This case holds a nutrunner's three offset gears; 200 a year. Datum: output axis on the front face, x toward the heel, y across.

- **Gears:** at x 0, 34 and 68; 38 mm across tips, 50.5 long with wear plates and 0.3 of end play.
- **Needle cups, 16 long, in the rear wall:** 32 outside at x 0 and 68 (6.4 kN each), 26 at x 34 (11.5 kN).
- **Thrust bearing, 28 x 4:** starts 16.3 behind the pocket floor at x 0.
- **Front joints:** M6 at x 20 and 72, y ±25; M8 at x 90, y ±22.5; 5 mm dowels at x 8, y ±24, 35 long, which pass through the 21 mm cover and 4.5 into the flange ahead of it.
- **Rear joints, about x 68:** a 47 mm bearing standing 3 proud, its circlip sweeping 33, a 20 mm shaft; M6 on a 45 square; 5 mm dowels at (43, 14) and (93, -14), 16 long, 4.5 of it in the reducer.

Room: 25 ahead of the output axis, 70 wide, 85 long. Greased inside, oil mist outside, 50 K warming.

Bearing grip settles the material. With 50 K of warming, an aluminium seat of 32 mm would lose about 0.018 of its 0.03 mm press; C45 expands with the cups. It is nickel-plated against rust.

At 200 a year I mill it from solid. The three needle seats and a through bore are finished in one set-up, which holds the 34 mm centres, and the rear is set from that bore.

- **Pocket:** 39 mm circles give the gears 0.5 mm all round. The nose radius is 22 mm, leaving 2.5 mm of wall. A 42 x 55 mm widening beside the gears stores grease and leaves 3.5 mm at the sides.
- **Rear wall:** 23.5 mm thick, for a total length of 74 mm. Behind the thrust bearing 3.2 mm remains.
- **Input bore:** the 47.02 mm seat is 3.1 mm deep, followed by a 36 mm circlip room.
- **Threads:** M6 is 13 mm deep and M8 15 mm, all blind, so grease stays in.

The part in FreeCAD (millimetres):

```python
"""Gear case. z = 0 is the rear face and z runs forward, so the brief's front face is at z = 74. x runs toward the nose, so the brief's x is -x here; y is the same."""

import math
import FreeCAD as App
import Part
from FreeCAD import Vector

PRESS = 0.03  # interference between two made pieces, and of a drawn cup in its seat
EDGE = 0.3
LEAD_IN = 0.5
PITCH = {2.5: 0.45, 3: 0.5, 4: 0.7, 5: 0.8, 6: 1.0, 8: 1.25}
COVER_T = 21
CASE_L = 74
OFFSET_GEAR = {"module": 2, "teeth": 17, "shift": 0, "backlash": 0.1, "angle": 25}  # 1520 MPa on the flanks at full torque, which lasts a fraction of a turn in each tightening
CENTRES = OFFSET_GEAR["module"] * OFFSET_GEAR["teeth"]
OFFSET = 2 * CENTRES


def polar(radius, degrees):
    return radius * math.cos(math.radians(degrees)), radius * math.sin(math.radians(degrees))


def four(x, y, centre=0):
    return [(centre + i * x, j * y) for i in (1, -1) for j in (1, -1)]


def pair(x, y):
    return [(x, y), (x, -y)]


B6005 = (25, 47, 12)
HK2516, HK2016, THRUST = (25, 32, 16), (20, 26, 16), (15, 28, 4)  # the idler's full-complement HN2016 has the sizes of HK2016
GEAR_SEAT_D, CUP_SEAT_D = HK2516[1] - PRESS, HK2016[1] - PRESS
HEAD_W, NOSE_R, FLANK_ANGLE = 62, 22, 30
CASE_END, CASE_CORNER = 99, 2.5
BOLT_ROW = 22.5
HEEL_SCREWS, FLANGE_SCREWS = pair(-90, BOLT_ROW), four(26, 25, -46)
REDUCER_SCREWS = four(BOLT_ROW, BOLT_ROW)
DOWELS, REDUCER_DOWELS = pair(-8, 24), [(25, 14), (-25, -14)]
DOWEL_D, DOWEL_L, REDUCER_DOWEL_L, DOWEL_GRIP = 5, 35, 16, 4.5
DOWEL_DEPTH, REDUCER_DOWEL_DEPTH = DOWEL_L - COVER_T - DOWEL_GRIP, REDUCER_DOWEL_L - DOWEL_GRIP
GEAR_FACE, GEAR_PLAY, GEAR_ROOM_D = 48, 0.15, 39
GEAR_HUB = (28.4, 0.3, 0)
WEAR_T = 0.8
GEAR_INSET = WEAR_T + GEAR_PLAY + GEAR_HUB[1]
GEAR_ROOM_DEPTH = GEAR_FACE + 2 * GEAR_INSET
GREASE_ROOM = (-46, 42, 55, 11)  # middle, length, width, corner radius
JOURNAL_L = 17.2
CUP_SUNK = 0.2
TEETH_Z = JOURNAL_L + GEAR_HUB[1]
CUP_DEPTH = HK2516[2] + CUP_SUNK
THRUST_DEPTH = TEETH_Z - GEAR_INSET + THRUST[2] + 0.05
CASE_THREAD_L = {6: 13, 8: 15}
THRUST_ROOM_D = 28.2
CIRCLIP_ROOM = (36, 3)
RING_SEAT_L = 9
CASE_SEAT = (B6005[1] + 0.02, B6005[2] - RING_SEAT_L)  # G7; takes the 3 mm of the input bearing that stand proud
FLOAT = 0.1


def head_outline(end, corner):
    """The head seen from the front: round nose, two flanks, parallel sides and a chamfered heel."""
    touch = polar(NOSE_R, 90 - FLANK_ANGLE)
    shoulder = touch[0] - (HEAD_W / 2 - touch[1]) / math.tan(math.radians(FLANK_ANGLE))
    side = [touch, (shoulder, HEAD_W / 2), (corner - end, HEAD_W / 2), (-end, HEAD_W / 2 - corner)]
    points = [Vector(x, y, 0) for x, y in side + [(x, -y) for x, y in reversed(side)]]
    nose = Part.Arc(points[-1], Vector(NOSE_R, 0, 0), points[0]).toShape()
    return Part.Face(Part.Wire(Part.makePolygon(points).Edges + [nose]))


def gear_room(z, depth):
    """The pocket for the three offset gears, widened beside them for grease."""
    middle, run, width, corner = GREASE_ROOM
    grease = Part.makeBox(run, width, depth, Vector(middle - run / 2, -width / 2, z))
    upright = [e for e in grease.Edges if abs(e.CenterOfMass.z - z - depth / 2) < 1e-4]
    grease = grease.makeFillet(corner, upright)
    gears = [Part.makeCylinder(GEAR_ROOM_D / 2, depth, Vector(-k * CENTRES, 0, z)) for k in range(3)]
    return grease.multiFuse(gears).removeSplitter()


def on_face(tool, points, z, up=1):
    """Copies of the tool on the face at z, which looks forward (up = 1) or rearward (-1)."""
    turn = App.Rotation(Vector(1, 0, 0), 0 if up > 0 else 180)
    return [tool.transformed(App.Placement(Vector(x, y, z), turn).toMatrix()) for x, y in points]


def tap_drill(size):
    return round(size - PITCH[size] + 0.01, 1)


def drilled_depth(size, thread):
    return thread + 3 * PITCH[size]


def tapped_hole(size, thread):
    """A blind thread, with the core hole three pitches deeper."""
    depth = drilled_depth(size, thread)
    core = Part.makeCylinder(tap_drill(size) / 2, depth, Vector(0, 0, -depth))
    return core.fuse(Part.makeCylinder(size / 2, thread, Vector(0, 0, -thread))).removeSplitter()


def seat(d, depth, lead=0):
    """A flat-bottomed bore, with a lead-in if one is given."""
    bore = Part.makeCylinder(d / 2, depth, Vector(0, 0, -depth))
    if lead:
        bore = bore.fuse(Part.makeCone(d / 2, d / 2 + lead, lead, Vector(0, 0, -lead))).removeSplitter()
    return bore


floor = CASE_L - GEAR_ROOM_DEPTH
case = head_outline(CASE_END, CASE_CORNER).extrude(Vector(0, 0, CASE_L))
case = case.cut(gear_room(floor, GEAR_ROOM_DEPTH))

case = case.cut(on_face(seat(GEAR_SEAT_D, CUP_DEPTH, LEAD_IN), [(0, 0), (-OFFSET, 0)], floor))
case = case.cut(on_face(seat(THRUST_ROOM_D, THRUST_DEPTH), [(0, 0)], floor))
case = case.cut(on_face(seat(CUP_SEAT_D, CUP_DEPTH, LEAD_IN), [(-CENTRES, 0)], floor))

for bore in (
    seat(CASE_SEAT[0], CASE_SEAT[1] + FLOAT, LEAD_IN),
    seat(CIRCLIP_ROOM[0], CASE_SEAT[1] + CIRCLIP_ROOM[1]),
    seat(THRUST_ROOM_D, floor),
):
    case = case.cut(on_face(bore, [(-OFFSET, 0)], 0, -1))

reducer_screws = [(x - OFFSET, y) for x, y in REDUCER_SCREWS]
case = case.cut(on_face(tapped_hole(6, CASE_THREAD_L[6]), reducer_screws, 0, -1))
case = case.cut(on_face(tapped_hole(6, CASE_THREAD_L[6]), FLANGE_SCREWS, CASE_L))
case = case.cut(on_face(tapped_hole(8, CASE_THREAD_L[8]), HEEL_SCREWS, CASE_L))

case = case.cut(on_face(seat(DOWEL_D, DOWEL_DEPTH, EDGE), DOWELS, CASE_L))
reducer_dowels = [(x - OFFSET, y) for x, y in REDUCER_DOWELS]
case = case.cut(on_face(seat(DOWEL_D, REDUCER_DOWEL_DEPTH, EDGE), reducer_dowels, 0, -1))

result = case.removeSplitter()
Part.show(result)
```
